- Closes the open end of a differential's yoke and carries that end in a bearing.
- Distances along the axis from the differential's centre:
  - the yoke's two legs end at 100.1 mm; each is 90 mm wide and 25 mm thick, and they measure 250 mm over their outsides
  - a mitre gear's back, 55 mm across, runs at 100 mm and pushes outward
  - ball bearing 70 x 110 x 20: 135 to 155 mm, in a fixed pedestal whose face is at 135 mm
- The gear's shaft, 47.94 mm in diameter, passes out through the part and is guided by it, at up to about 500 rpm.
- The yoke turns slowly or stands still, and must clear the pedestal.
- Thrust in a jam: 795 N m / 0.0526 m x tan 20° x sin 45° = 3.9 kN.
- Journal and legs must line up again after repair.
- Oiled by a jet; 60 a year.

A bar across the legs with a hollow journal in its middle does all the jobs. It is sand cast in GJL-300, which also makes a good oiled bearing for the steel shaft: the 48 mm bore guides it over 55 mm with 0.06 mm of clearance.

The bar is 90 x 250 mm and 24.9 mm thick. Its inner face is both the joint with the legs and the gear's thrust face, so one milled plane sets the gear's 0.1 mm of play. In a jam the bar bends with 3.9 kN x 224 mm / 4 = 218 N m. Beside the bore 42 mm of width remain, at 50 MPa.

The journal is ground to 70 mm for a press fit. Two collars, together 10 mm long, give the bearing its shoulder and hold the bar clear of the pedestal.

Four M10 screws with sunk heads, two in each leg, take about 1 kN each. An 8 mm dowel between each pair brings the journal back into line after repair.

CAD program (build123d, mm):

```python
"""Carrier cover. The origin is the differential's centre, and distances from it run toward -z: the inner face lies at z = -100.1, the journal's end at z = -155."""

from math import cos, radians, sin
from build123d import *

PX, PY, PZ = Vector(1, 0, 0), Vector(0, 1, 0), Vector(0, 0, 1)
CUT = Mode.SUBTRACT
SIDES = (-1, 1)
TIGHT = 0.015
END_PLAY = 0.1
BED_TOP = 690
MITRE_BACK = 100
DIFF_X = 655
DIFF_Z = 870
CARRIER_COLLAR = 131
COLUMN_LEFT = 410
COLUMN_HALF = 380
BOX_WALL = 20
FEED_WALL = -COLUMN_HALF - BOX_WALL
FEED_FEET = [(442, 1085), (612, 1205), (735, 1190), (590, 950), (755, 955)]
TABLE_X = 2375
TABLE_TOP = 1055
TABLE_TURN = -67.5
SADDLE_TOP = 945
WORM_BOX_Y = (-535, -350)
INDEX_FACE = 60
INDEX_Z = 880
WHEEL_CIRCLE = 650
HOB_Z = TABLE_TOP + 600
CASE_Y = (540, 718)
CLEARANCE = {5: 5.5, 6: 6.6, 8: 9, 10: 11, 12: 13.5, 16: 17.5, 20: 22, 24: 26}
COUNTERBORE = {5: 10, 6: 11, 8: 15, 10: 18, 12: 20, 16: 26, 20: 33, 24: 40}


def polar(r, angle):
    return r * cos(radians(angle)), r * sin(radians(angle))


def along(point, axis, x_way=None):
    """A place whose z lies along the axis and whose x points to x_way."""
    return Location(Plane(point, x_way or (PY if abs(axis.X) > 0.9 else PX), axis))


def grid(us, vs):
    return [(u, v) for u in us for v in vs]


def ring(d, count, start=45):
    return [polar(d / 2, start + 360 * k / count) for k in range(count)]


CARRIER = along((DIFF_X, 0, DIFF_Z), PX, PZ)
WALL_FACE = along((0, FEED_WALL, 0), -PY)
TABLE = Pos(TABLE_X, 0, TABLE_TOP) * Rot(0, 0, TABLE_TURN)
INDEX_WHEEL = TABLE * Pos(0, 0, INDEX_Z - TABLE_TOP)
DOWELS = {
    "column": (12, 30, [Pos(x, y, BED_TOP) for x, y in ((580, -308), (985, 308))], "Bed-1"),
    "drive bracket": (12, 30, [Pos(x, y, BED_TOP) for x, y in ((950, 185), (1150, -185))], "Bed-1"),
    "pedestal": (12, 30, [Pos(499, s * 45, BED_TOP) for s in SIDES], "Bed-1"),
    "gearbox": (12, 30, [along((COLUMN_LEFT, y, 1020), -PX) for y in (-290, 300)], "Column-1"),
    "feed box": (8, 20, [WALL_FACE * Pos(u + 13, v, 0) for u, v in (FEED_FEET[0], FEED_FEET[-1])], "Gearbox-1"),
    "tailstock": (12, 30, [Pos(x, y, SADDLE_TOP) for x, y in ((2950, -330), (3320, 330))], "Saddle-1"),
    "index wheel": (12, 30, [INDEX_WHEEL * Pos(*spot, INDEX_FACE / 2) * Rot(180, 0, 0) for spot in ring(WHEEL_CIRCLE, 2, 15)], "Table-1"),
    "worm housing": (12, 30, [along((TABLE_X + s * 255, WORM_BOX_Y[1], 805), -PY) for s in SIDES], "Saddle-1"),
    "gear cover": (8, 20, [along((x, CASE_Y[1], HOB_Z + z), PY) for x, z in ((1545, 185), (1750, -190))], "Hob head-1"),
    "carrier cover": (8, 20, [along((DIFF_X - MITRE_BACK - END_PLAY, s * 112, DIFF_Z), -PX) for s in SIDES], "Differential carrier-1"),
}


def across(axis, at):
    """The sketch plane square to an axis. Its coordinates are the other two of x, y, z, in that order."""
    return {"x": Plane.YZ.offset(at), "y": Plane.XZ.offset(-at), "z": Plane.XY.offset(at)}[axis]


def pull(sketch, axis, span, mode):
    way = {"x": PX, "y": PY, "z": PZ}[axis]
    add(extrude(sketch, max(span) - min(span), dir=way, mode=Mode.PRIVATE), mode=mode)


def prism(axis, outline, span, r=0, mode=Mode.ADD):
    """An outline with corners of radius r, extruded over a span of the axis."""
    with BuildSketch(across(axis, min(span))) as section:
        Polygon(*outline, align=None)
        if r:
            fillet(section.vertices(), r)
    pull(section.sketch, axis, span, mode)


def block(xs, ys, zs, r=0, axis="z", mode=Mode.ADD):
    """A pad or pocket between limits; its edges along the axis have the radius r."""
    (u0, u1), (v0, v1), span = {"x": (ys, zs, xs), "y": (xs, zs, ys), "z": (xs, ys, zs)}[axis]
    prism(axis, [(u0, v0), (u1, v0), (u1, v1), (u0, v1)], span, r, mode)


def boss(axis, spots, d, span, mode=Mode.ADD):
    """Round bosses at one centre or a list of them."""
    with BuildSketch(across(axis, min(span))) as section:
        with Locations(*(spots if isinstance(spots, list) else [spots])):
            Circle(d / 2)
    pull(section.sketch, axis, span, mode)


def bore(axis, spots, d, span):
    boss(axis, spots, d, span, CUT)


def revolved(profile, mode=Mode.ADD):
    """A profile of (radius, z) turned about z."""
    with BuildSketch(Plane.XZ) as section:
        Polygon(*profile, align=None)
    add(revolve(section.sketch, Axis.Z, mode=Mode.PRIVATE), mode=mode)


def turned(start, *steps, hole=0, edge=1, mouth=0):
    """A stepped round along z from start; each step is (diameter, the z where it ends). Both ends are chamfered: edge outside, mouth in the hole."""
    outside, z = [], start
    for d, to in steps:
        outside += [(d / 2, z), (d / 2, to)]
        z = to
    if edge:
        (r0, z0), (r1, z1) = outside[0], outside[-1]
        outside = [(r0 - edge, z0), (r0, z0 + edge), *outside[1:-1], (r1, z1 - edge), (r1 - edge, z1)]
    inside = [(hole / 2, z - mouth), (hole / 2, start + mouth)] if mouth else []
    revolved([(hole / 2 + mouth, start), *outside, (hole / 2 + mouth, z), *inside])


def drills(places, d, span):
    return [place * Solid.make_cylinder(d / 2, span[1] - span[0], across("z", span[0])) for place in places]


def drilled(places, d, span):
    add(drills(places, d, span), mode=CUT)


def doweled(*names):
    for name in names:
        d, length, places, _ = DOWELS[name]
        drilled(places, d, (-length / 2, length / 2 + 2))


with BuildPart() as cover:
    block((-45, 45), (-125, 125), (-125, -MITRE_BACK - END_PLAY))
    turned(-155, (70 + TIGHT, -135), (80, -CARRIER_COLLAR), (84, -125), edge=0)
    bore("z", (0, 0), 48, (-155, 0))
    bore("z", grid((-28, 28), (-112, 112)), CLEARANCE[10], (-125, 0))
    bore("z", grid((-28, 28), (-112, 112)), COUNTERBORE[10], (-125, -MITRE_BACK - END_PLAY - 13))
    with Locations(CARRIER.inverse()):
        doweled("carrier cover")

result = cover.part
```
